A phone's cradle clamps on a 17 mm ball and must tilt 20 degrees each way; this part is the ball with its fixing to the arm. The clamp ring's opening is narrowest, 13.8 mm, at 4.9 mm behind the ball's centre, and its screw heads reach 8.4 mm behind the centre at a radius of 15.8 mm. The arm offers an M5 thread 8 mm deep in a hole of 10 mm, with a flat face round it 13 mm across. A 20 N push square on the phone's edge, 68 mm off centre, brings up to 1.5 N m to the arm's face when the cradle is tilted. We need 20 a year.

The thread's root sets the material. There the stem is 3.8 mm thick, and 1.5 N m gives 1,470 / 5.4 = 272 MPa. In 7075-T6 that is little more than half of yield; softer 6061 would be at its limit.

The neck is 8 mm thick. Tilted by 20 degrees, it passes the ring's edge with 0.8 mm to spare. It ends 15 mm from the ball's centre, since the tilted screw heads come back to 13.3 mm and must miss the arm.

The neck's end is also the shoulder that seats on the arm's face. Below it a 2 mm relief lets the M5 thread run out, so the shoulder closes fully.

It is turned in two grips: stem and lower half of the ball first, then the upper half, held by the neck. The top ends in a flat 8 mm across.

CAD program (CadQuery, mm):

```python
"""Ball stud."""

import math

import cadquery as cq

BALL_D = 17
BALL_NECK = 15
NECK_D = 8
BALL_CROWN, STUD_L, STUD_RELIEF, STUD_ROOT = 7.5, 8, 2, 3.8  # M5 stem

root, relief, tip = STUD_ROOT / 2, -BALL_NECK - STUD_RELIEF, -BALL_NECK - STUD_L
crown_r = math.sqrt((BALL_D / 2) ** 2 - BALL_CROWN**2)
neck_top = -math.sqrt((BALL_D / 2) ** 2 - (NECK_D / 2) ** 2)

stud = (
    cq.Workplane("XZ")
    .moveTo(0, BALL_CROWN)
    .lineTo(crown_r, BALL_CROWN)
    .threePointArc((BALL_D / 2, 0), (NECK_D / 2, neck_top))
    .lineTo(NECK_D / 2, -BALL_NECK)
    .lineTo(root, -BALL_NECK)
    .lineTo(root, relief)
    .lineTo(2.5, relief)
    .lineTo(2.5, tip + 0.6)
    .lineTo(root, tip)
    .lineTo(0, tip)
    .close()
    .revolve(360, (0, 0), (0, 1))
)

result = stud
```
